This base carries a milling vise's body on the machine table and lets it turn through a full circle, read to 1 degree beside the body's round ears of 61.5 mm radius. Measured from the centre of its underside, the body rests at 22 mm height and turns on a pin with a 12.03 mm spigot, 14 mm long; two M8 bolts, with square heads 13 mm wide, 6 mm high and 17.6 mm over the corners, travel at 51.5 mm radius, pull up with 12 kN each at a height of 15 mm, and must clamp at every angle. Below, one 12 mm table slot takes two 12 mm keys, centred 30 mm either side and reaching 3 mm up into the base on M4 screws, and two M10 bolts with collar nuts 22 mm across and 15 mm high, which the turning body must clear. The base may be 160 mm wide, works under cutting fluid, and is needed 3,000 times a year.

The base must guide two bolt heads round a full circle and still clamp anywhere, so it has a circular T-slot, 14 mm wide and 7 mm high, under unbroken lips 7 mm thick. The heads enter from below through a 20 mm hole in the slot's floor, which a plug closes later.

It is a sand casting in iron with a flat underside, milled and turned on its working faces. The plate is 8 mm thick and 144 mm wide. A hollow between the hub and the slot saves iron and leaves a hub with 19 mm of bore for the pin.

The ring's edge slopes outward from 61.5 to 65.5 mm radius, so its 360 engraved ticks show beside the body's ears. Ticks of three lengths mark 1, 5 and 10 degrees.

The hold-down seats are milled to 5 mm height, 80 mm from the centre. That leaves 17 mm under the body for the 15 mm nuts. Open-ended slots let the bolts slide in from the side.

The part in FreeCAD (millimetres):

```python
"""Swivel base."""

import FreeCAD as App
import Part
from FreeCAD import Vector
from math import acos, cos, degrees, radians, sin, tan

DRAFT = 1.5
CAST_R, BLEND_R = 3, 2  # corners of cores, and blends of the castings
EAR_R = 61.5
M4 = (4, 3.3)
BASE_R = 72
BASE_T = 8
BASE_H = 22
BASE_EAR_R = 87.5
BASE_EAR_ANGLE = 21
RING_R, RING_Z, LAND_R, LAND_Z = 65.5, 17, 67.5, 15.5
TICK_DEPTH, TICK_W, TICK_RUNS = 0.25, 0.4, (1.3, 1.9, 2.4)  # radial run of the 1, 5 and 10 degree ticks
BOLT_R, NECK_W = 51.5, 9
SLOT_W, SLOT_Z, SLOT_H = 14, 8, 7  # for the T-bolts' square heads
ENTRY_D, ENTRY_H, ENTRY_ANGLE = 20, SLOT_Z + 0.5, 37  # the heads come in through the slot's floor, and its walls stay whole
HUB_R, RECESS_R, RECESS_Z = 16, 40, 14
SPIGOT_D = 12
KEY_W = 12
KEYWAY_H = 3
KEY_X = 30
KEYWAY_L = 94
HOLD_DOWN_X, HOLD_DOWN_D, HOLD_DOWN_Z = 80, 24, 5  # seats for M10 bolts with DIN 6331 nuts, 17 under the swinging body

O = Vector(0, 0, 0)
Z = Vector(0, 0, 1)


def polar(r, angle):
    return Vector(r * cos(radians(angle)), r * sin(radians(angle)), 0)


def turned(points):
    """Solid of revolution about Z from (radius, height) points."""
    profile = [Vector(r, 0, z) for r, z in points]
    return Part.Face(Part.makePolygon(profile + profile[:1])).revolve(O, Z, 360)


def slot(x, length, width, height):
    """Round-ended slot along X, centred on x, standing on z = 0."""
    r = width / 2
    x0, x1 = x - length / 2 + r, x + length / 2 - r
    outline = Part.Wire([
        Part.makeLine(Vector(x0, -r, 0), Vector(x1, -r, 0)),
        Part.Arc(Vector(x1, -r, 0), Vector(x1 + r, 0, 0), Vector(x1, r, 0)).toShape(),
        Part.makeLine(Vector(x1, r, 0), Vector(x0, r, 0)),
        Part.Arc(Vector(x0, r, 0), Vector(x0 - r, 0, 0), Vector(x0, -r, 0)).toShape(),
    ])
    return Part.Face(outline).extrude(Vector(0, 0, height))


def plate_outline(inset, z):
    """Outline of the plate and its ears at height z, drawn in by inset."""
    corner_r = 3
    corner_at = BASE_EAR_R - corner_r
    tangent = BASE_EAR_ANGLE + degrees(acos(BASE_R / BASE_EAR_R))
    corner = tangent - degrees(acos((BASE_R - corner_r) / corner_at))
    # centre, radius, start and end angle of the arcs, counterclockwise
    arcs = [
        (O, BASE_EAR_R, -corner, corner),
        (polar(corner_at, corner), corner_r, corner, tangent),
        (O, BASE_R, tangent, 180 - tangent),
        (polar(corner_at, 180 - corner), corner_r, 180 - tangent, 180 - corner),
        (O, BASE_EAR_R, 180 - corner, 180 + corner),
        (polar(corner_at, 180 + corner), corner_r, 180 + corner, 180 + tangent),
        (O, BASE_R, 180 + tangent, 360 - tangent),
        (polar(corner_at, 360 - corner), corner_r, 360 - tangent, 360 - corner),
    ]
    up = Vector(0, 0, z)
    edges = []
    for i, (centre, r, start, end) in enumerate(arcs):
        edges.append(Part.makeCircle(r - inset, centre + up, Z, start, end))

        # straight flank to the next arc
        next_centre, next_r, next_start, _ = arcs[(i + 1) % len(arcs)]
        p0 = centre + up + polar(r - inset, end)
        p1 = next_centre + up + polar(next_r - inset, next_start)
        if (p1 - p0).Length > 0.01:
            edges.append(Part.makeLine(p0, p1))
    return Part.Wire(edges)


def base_form():
    """The base casting's plate, ears and collar."""
    top = plate_outline(BASE_T * tan(radians(DRAFT)), BASE_T)
    plate = Part.makeLoft([plate_outline(0, 0), top], True, True)
    plate = plate.makeFillet(1.5, [e for e in plate.Edges if e.BoundBox.ZMin > BASE_T - 0.01])
    collar = Part.makeCone(LAND_R, LAND_R - 0.5, LAND_Z - BASE_T, Vector(0, 0, BASE_T))
    form = plate.fuse(collar).removeSplitter()
    foot = [e for e in form.Edges if isinstance(e.Curve, Part.Circle) and abs(e.Curve.Radius - LAND_R) < 0.01]
    return form.makeFillet(BLEND_R, foot)


def base_recess():
    """The cast hollow round the hub."""
    recess = turned([(HUB_R + 1, RECESS_Z), (RECESS_R - 1, RECESS_Z), (RECESS_R + 1, BASE_H + 4), (HUB_R - 1, BASE_H + 4)])
    floor = [e for e in recess.Edges if isinstance(e.Curve, Part.Circle) and e.BoundBox.ZMax < RECESS_Z + 0.01]
    return recess.makeFillet(CAST_R, floor)


def tick_line(run):
    """Radius and height of the two ends of a tick's root."""
    slope = (BASE_H - RING_Z) / (RING_R - EAR_R)
    return [(EAR_R + r, BASE_H - slope * r - TICK_DEPTH) for r in (-0.3, run)]


def tick(run):
    (r0, z0), (r1, z1) = tick_line(run)
    root = Vector(r0, 0, z0)
    vee = Part.makePolygon(
        [root, Vector(r0, TICK_W, z0 + 2 * TICK_DEPTH), Vector(r0, -TICK_W, z0 + 2 * TICK_DEPTH), root]
    )
    return Part.Face(vee).extrude(Vector(r1 - r0, 0, z1 - z0))


# graduated ring
ring = turned([(0, LAND_Z), (RING_R, LAND_Z), (RING_R, RING_Z), (EAR_R, BASE_H), (0, BASE_H)])

# T-slot
t_slot = turned([
    (BOLT_R - SLOT_W / 2, SLOT_Z),
    (BOLT_R + SLOT_W / 2, SLOT_Z),
    (BOLT_R + SLOT_W / 2, SLOT_Z + SLOT_H),
    (BOLT_R + NECK_W / 2, SLOT_Z + SLOT_H),
    (BOLT_R + NECK_W / 2, SLOT_Z + BASE_H),
    (BOLT_R - NECK_W / 2, SLOT_Z + BASE_H),
    (BOLT_R - NECK_W / 2, SLOT_Z + SLOT_H),
    (BOLT_R - SLOT_W / 2, SLOT_Z + SLOT_H),
])
entry = Part.makeCylinder(ENTRY_D / 2, ENTRY_H, polar(BOLT_R, ENTRY_ANGLE))

hold_downs = [
    Part.makeCylinder(HOLD_DOWN_D / 2, BASE_H, Vector(x, 0, HOLD_DOWN_Z)) for x in (HOLD_DOWN_X, -HOLD_DOWN_X)
]
keyway = slot(0, KEYWAY_L, KEY_W, KEYWAY_H)
holes = [Part.makeCylinder(SPIGOT_D / 2, BASE_H)]
holes += [Part.makeCylinder(M4[0] / 2, BASE_H, Vector(x, 0, 0)) for x in (KEY_X, -KEY_X)]
holes += [
    slot(x, 2 * (BASE_EAR_R - HOLD_DOWN_X) + KEY_W, KEY_W, BASE_H) for x in (BASE_EAR_R, -BASE_EAR_R)
]

ticks = [tick(run) for run in TICK_RUNS]
scale = [ticks[(a % 5 == 0) + (a % 10 == 0)].rotated(O, Z, a) for a in range(360)]

result = (
    base_form()
    .fuse(ring)
    .removeSplitter()
    .cut(base_recess())
    .cut(t_slot)
    .cut(entry)
    .cut(hold_downs)
    .cut(keyway)
    .cut(holes)
    .cut(scale)
    .removeSplitter()
)
Part.show(result)
```
